Round the front half of a mobile robot, 200 a year, runs a guard that carries a glued foam bumper (z 26 to 51, only forward of y 90), light strips round the corners (z 64), corner panels, a front cover and controls, and takes pushes of 420 N. The body outline is 580 mm wide and 756 mm long, half of it ahead of the drive axle, with a front arc of R1000 and corners of R85; the guard's outer face lies 9 mm inside it. With x from the centreline (measured on the outline, positive to the right as seen from the front), y forward from the drive axle and z from the floor, it is held by M5 screws at z 62 (x ±132 and, on the flanks, y 142). It takes M3 screws for the panels at z 82 (x ±190, y 238) and the cover (x ±152, z 88 and 118), 16 mm buttons at x −176, z 109 and on the left corner at z 114, 30° from straight ahead, and a speaker at x 188, z 109. Leads enter through the flanks at y 230, z 64 (lights) and y 160, z 42 (bumper). Between x ±144 it must stay below z 73 for service. The body shell's lower edge is at z 73 along the flanks, and at z 134 forward of y 215. The edge of the 6 mm base plate stands 0.5 mm behind the guard at z 26 to 32, but only forward of y 84; beside the wheels, their screw heads turn 4 mm behind it. The rear half's guard starts 1 mm behind the ends of this one.

A strip that follows arcs and straight flanks can be cut flat and then rolled, so the band is laser-cut from 3 mm DC01 sheet.

It runs from z 24 to 72, low enough in the middle to leave the service opening free. At both corners it rises to z 128, from x 144 round to the flank. These risers carry panels, cover, buttons and speaker, and take a blow on the stop button that thin panels couldn't.

The holes for the M5 screws are 6.6 mm, since a rolled sheet and a welded frame never agree exactly. The M3 threads are cut straight into the sheet, six turns in 3 mm. Buttons get 16.5 mm holes and the speaker 22 mm. On each flank two 5 mm holes let the leads of light and bumper through.

A push on the bumper lands on the base plate's edge once the band has given 0.5 mm. Beside the wheels nothing backs the band: 420 N at a free end, 84 mm past the plate, make 35 N m and 490 MPa in the 3 x 48 mm section, where DC01 yields at 280 MPa at most, and press it onto the wheel's screws. So each end is tied to the rear guard by a strap of S235 on the outside, 160 x 40 x 5 mm, with M5 x 8 screws in threads at z 48, 20 and 70 mm to either side of the axle. Over the 168 mm to the plate's edge behind the wheel, 420 N then make about 18 N m, which is 110 MPa in the strap and less in the band, and the band stays clear of the wheel's screws. The strap's screws end flush with the band's inner face, and their heads stand 7.8 mm out, within the 9 mm to the body's outline. The rear guard's designer is asked for the two straps, with 6.6 mm holes, and for the same threads at y −20 and −70 on both flanks.

CAD program (OpenSCAD, mm):

```openscad
// Band, in its place on the robot. The front is at -y here, so a place at y 142 forward has y = -142.

$fn = 96;
eps = 0.1;

WIDTH = 580;
LENGTH = 756;
END_R = 1000;
CORNER_R = 85;
CORNER_X = WIDTH / 2 - CORNER_R;
END_Y = END_R - LENGTH / 2;  // centre of the front arc
CORNER_Y = sqrt(pow(END_R - CORNER_R, 2) - pow(CORNER_X, 2)) - END_Y;
LEAN = asin(CORNER_X / (END_R - CORNER_R));  // where an end arc meets a corner
ARC_STEPS = 48;
SHELL_Z = 73;
BAND_Z = 24;
BAND_INSET = 9;
BAND_T = 3;
BAND_GAP = 1;
RISER_X = 144;  // behind the panels
RISER_TOP = 128;
LENS_Y = 222;
LENS_Z = 57;
LENS_H = 14;
PANEL_SCREW_X = 190;
PANEL_SCREW_Y = 238;
PANEL_SCREW_Z = 82;
COVER_SCREWS = [for (x = [-152, 152], z = [88, 118]) [x, z]];  // the front comes off for service
LED_LEAD_Y = 230;
LEAD_HOLE = 5;
BUMPER_LEAD_Y = 160;
BUMPER_LEAD_Z = 42;
STOP_ANGLE = 30;
STOP_Z = 114;
BUTTON_X = 176;
BUTTON_Z = 109;
BUTTON_HOLE = 16.5;
SPEAKER_X = 188;
SPEAKER_HOLE = 22;
TAB_SCREW_Z = 62;
TAB_END_X = 132;
TAB_SIDE_Y = 142;
STRAP_Y = [20, 70];  // M5 threads for the straps that tie the ends to the rear guard
STRAP_Z = 48;
CLEARANCE_6 = 6.6;
SIDES = [-1, 1];

BAND_IN = BAND_INSET + BAND_T;
BAND_TOP = SHELL_Z - BAND_GAP;  // it slides out under the shell

function arc_point(centre, r, angle) = centre + r * [cos(angle), sin(angle)];

// A point on the front arc; x is measured on the outline.
function front_point(x, inset) =
    [0, END_Y] + (END_R - inset) / END_R * [x, -sqrt(END_R * END_R - x * x)];

module drilled(d, depth) {
    translate([0, 0, -depth]) cylinder(d = d, h = depth);
}

// The body seen from above.
module plan(inset = 0) {
    r = CORNER_R - inset;
    front = concat(
        [for (i = [0:ARC_STEPS])
            arc_point([-CORNER_X, -CORNER_Y], r, 180 + (90 - LEAN) * i / ARC_STEPS)],
        [for (i = [1:ARC_STEPS - 1])
            arc_point([0, END_Y], END_R - inset, 270 - LEAN + 2 * LEAN * i / ARC_STEPS)],
        [for (i = [0:ARC_STEPS])
            arc_point([CORNER_X, -CORNER_Y], r, 270 + LEAN + (90 - LEAN) * i / ARC_STEPS)]
    );
    polygon(concat(front, [for (p = front) -p]));
}

// A place on the front arc that looks outward; x is measured on the outline.
module on_front(x, z, inset) {
    translate([0, END_Y, z])
        rotate([0, 0, asin(x / END_R)])
            translate([0, inset - END_R, 0])
                rotate([90, 0, 0]) children();
}

module on_corner(side, angle, z, inset) {
    translate([side * CORNER_X, -CORNER_Y, z])
        rotate([0, 0, side * angle])
            translate([0, inset - CORNER_R, 0])
                rotate([90, 0, 0]) children();
}

module on_side(side, y, z, inset) {
    translate([side * (WIDTH / 2 - inset), -y, z])
        rotate([90, 0, side * 90]) children();
}

// The ground round a front corner, from x on the front to y on the side.
module corner_zone(side, x, y) {
    inner = front_point(side * x, 40);
    outer = front_point(side * x, -20);
    polygon([inner, outer, [side * WIDTH, outer[1]], [side * WIDTH, -y], [side * CORNER_X, -y]]);
}

// The band with its risers.
module band_blank() {
    intersection() {
        translate([0, 0, BAND_Z])
            linear_extrude(height = RISER_TOP - BAND_Z)
                difference() {
                    plan(BAND_INSET);
                    plan(BAND_IN);
                }
        union() {
            translate([-WIDTH / 2, -LENGTH / 2, BAND_Z - eps])
                cube([WIDTH, LENGTH / 2 - BAND_GAP / 2, BAND_TOP - BAND_Z + eps]);
            // the corners rise behind the panels and take the blow on the stop button
            for (side = SIDES)
                translate([0, 0, BAND_Z - eps])
                    linear_extrude(height = RISER_TOP - BAND_Z + 2 * eps)
                        corner_zone(side, RISER_X, LENS_Y);
        }
    }
}

difference() {
    band_blank();

    for (side = SIDES) {
        // band screws
        on_front(side * TAB_END_X, TAB_SCREW_Z, BAND_INSET - 1) drilled(CLEARANCE_6, BAND_T + 2);
        on_side(side, TAB_SIDE_Y, TAB_SCREW_Z, BAND_INSET - 1) drilled(CLEARANCE_6, BAND_T + 2);

        // panel screws
        on_front(side * PANEL_SCREW_X, PANEL_SCREW_Z, BAND_INSET - 1) drilled(3, BAND_T + 2);
        on_side(side, PANEL_SCREW_Y, PANEL_SCREW_Z, BAND_INSET - 1) drilled(3, BAND_T + 2);

        // straps
        for (y = STRAP_Y)
            on_side(side, y, STRAP_Z, BAND_INSET - 1) drilled(5, BAND_T + 2);

        // leads
        on_side(side, LED_LEAD_Y, LENS_Z + LENS_H / 2, BAND_INSET - eps)
            drilled(LEAD_HOLE, BAND_T + 2 * eps);
        on_side(side, BUMPER_LEAD_Y, BUMPER_LEAD_Z, BAND_INSET - eps)
            drilled(LEAD_HOLE, BAND_T + 2 * eps);
    }

    // stop button, reset button and speaker
    on_corner(-1, STOP_ANGLE, STOP_Z, BAND_INSET - 1) drilled(BUTTON_HOLE, BAND_T + 3);
    on_front(-BUTTON_X, BUTTON_Z, BAND_INSET - 1) drilled(BUTTON_HOLE, BAND_T + 3);
    on_front(SPEAKER_X, BUTTON_Z, BAND_INSET - 0.9) drilled(SPEAKER_HOLE, BAND_T + 3);

    // cover screws
    for (p = COVER_SCREWS)
        on_front(p[0], p[1], BAND_INSET - 1) drilled(3, BAND_T + 2);
}
```
